Keep fingers and cables out of an alternator belt beside a mower's engine. Positions are rearward and up from the engine shaft. The belt runs from an 86 mm pulley there to a 66 mm one at (135, −70); both pulleys reach 10 mm either side of the belt's middle plane. On the belt's right, another cover already stands with its outer face 16.5 mm from that plane; over the belt, a shaft guard of radius 58 ends 44 mm behind the shaft and 37 mm above it. This part shuts the left, the top and the rear. It stands at −133 on two plates, one that ends 85 mm behind the shaft and one that begins at 198, with open floor between them, on M6 bolts that come up from below at 66 and 222 mm behind the shaft, 27 mm left of the belt plane. Heat, vibration and wet grass; 400 a year.

The side sheet stands 12 mm from the belt's middle plane, 2 mm clear of the pulleys. Its outline follows the belt down from the shaft to the alternator, so it takes little room beside the engine.

Along the sloping top and the rear, flanges fold over the belt and reach 1 mm past the far face of the opposite cover, which leaves no slit for a finger along that cover. They run about 8 mm above the belt and 10 mm behind it, so a flapping belt doesn't touch.

The top flange and the sheet's edge under it run up the slope to 3.8 mm from the shaft guard's edge. If they were 5.8 mm shorter, a fingertip would fit through the 9.6 mm left there, about 9 mm above the belt. At this length the flange is 1.3 mm too high to slide in level under the engine's starter, so the guard goes in from behind with its front end dipped about 5° until it is past.

The rear flange ends 23 mm above the foot's underside, and the floor there is open, so flanges alone would let a finger reach the belt from behind and from below through a gap 26 mm wide. A strip of the same sheet, 25 mm wide, shuts it. It is welded to the side sheet's right face 1 mm above the foot's bend, runs from 70 mm behind the shaft to the rear, and turns up there to 1 mm below the rear flange. It passes 21 mm under the belt and 1 mm from the opposite cover.

At the bottom a 24 mm foot folds the other way, to the left, where the bolts are. Its 8.7 mm holes take clinched M6 nuts, because nobody can hold a loose nut once the engine is in. The sheet is 2.5 mm S235, stiff enough to stand on two bolts without a frame. Laser cutting and three folds make it without tooling of its own; the strip adds a fold and a weld.

CAD program (CadQuery, mm):

```python
"""Belt guard. Stands beside the alternator's belt, with flanges over it and behind it, and a strip under it. Its x points rearward and its y up, with the engine shaft at (170, 328); z points left, from the side sheet's right face."""

import math
import cadquery as cq

DECK_Z = 195
BELT_GUARD_X, BELT_GUARD_T, BELT_GUARD_FOOT, BELT_GUARD_BOLTS = -98, 2.5, 24, (236, 392)
BELT_GUARD_PEAK, BELT_GUARD_KNEE = (215, 359), (346, 279)  # the peak lies close to the shaft guard's edge
BELT_GUARD_STRIP = (240, 25)  # front end, width
BELT_COVER_X = -126.5
CLINCH_HOLE = 8.7


def folded(plane, flat, t, height):
    """The section of folded sheet: flat up to the origin, then bent up to the height, with inside radius t."""
    return (
        cq.Workplane(plane)
        .moveTo(-flat, 0)
        .lineTo(0, 0)
        .tangentArcPoint((2 * t, 2 * t), relative=False)
        .lineTo(2 * t, height)
        .lineTo(t, height)
        .lineTo(t, 2 * t)
        .tangentArcPoint((0, t), relative=False)
        .lineTo(-flat, t)
        .close()
    )


def flange(a, b, t, height):
    """A fold along the edge from a to b of a plate (z from 0 to t, on the left of that edge), up, or down if height is negative."""
    a, b = cq.Vector(a), cq.Vector(b)
    way, side = b - a, math.copysign(1, height)
    origin = (a.x, a.y, 0 if height > 0 else t)
    plane = cq.Plane(origin=origin, xDir=(way.y, -way.x, 0), normal=way * -side)
    return folded(plane, t, t, abs(height)).extrude(-side * way.Length)


BELT_GUARD_HOLES = [(BELT_GUARD_X + BELT_GUARD_FOOT - 9, y) for y in BELT_GUARD_BOLTS]

t, over = BELT_GUARD_T, BELT_GUARD_X + BELT_GUARD_T - BELT_COVER_X + 1
front, rear, foot = BELT_GUARD_PEAK[0], BELT_GUARD_BOLTS[1] + 12, DECK_Z + 2 * t
peak, knee, heel = BELT_GUARD_PEAK, BELT_GUARD_KNEE, (BELT_GUARD_KNEE[0], foot + 12)

guard = (
    cq.Workplane("XY")
    .polyline([(front, foot), (rear, foot), (rear, foot + 6), heel, knee, peak])
    .close()
    .extrude(t)
)
guard = guard.union(flange((front, foot), (rear, foot), t, BELT_GUARD_FOOT))
guard = guard.union(flange((heel[0], heel[1] + 6), (knee[0], knee[1] - 2), t, -over))
slope = (cq.Vector(peak) - cq.Vector(knee)).normalized()
guard = guard.union(flange(cq.Vector(knee) + slope * 2, peak, t, -over))

# The strip under the belt, welded to the right face and turned up below the rear flange
(start, width), under = BELT_GUARD_STRIP, foot + 1
strip_plane = cq.Plane(origin=(knee[0], under, 0), xDir=(1, 0, 0), normal=(0, 0, 1))
guard = guard.union(folded(strip_plane, knee[0] - start, t, heel[1] + 5 - under).extrude(-width))

holes = (
    cq.Workplane("XZ", origin=(0, DECK_Z, 0))
    .pushPoints([(y, x - BELT_GUARD_X) for x, y in BELT_GUARD_HOLES])
    .circle(CLINCH_HOLE / 2)
    .extrude(-t)
)
result = guard.cut(holes)
```
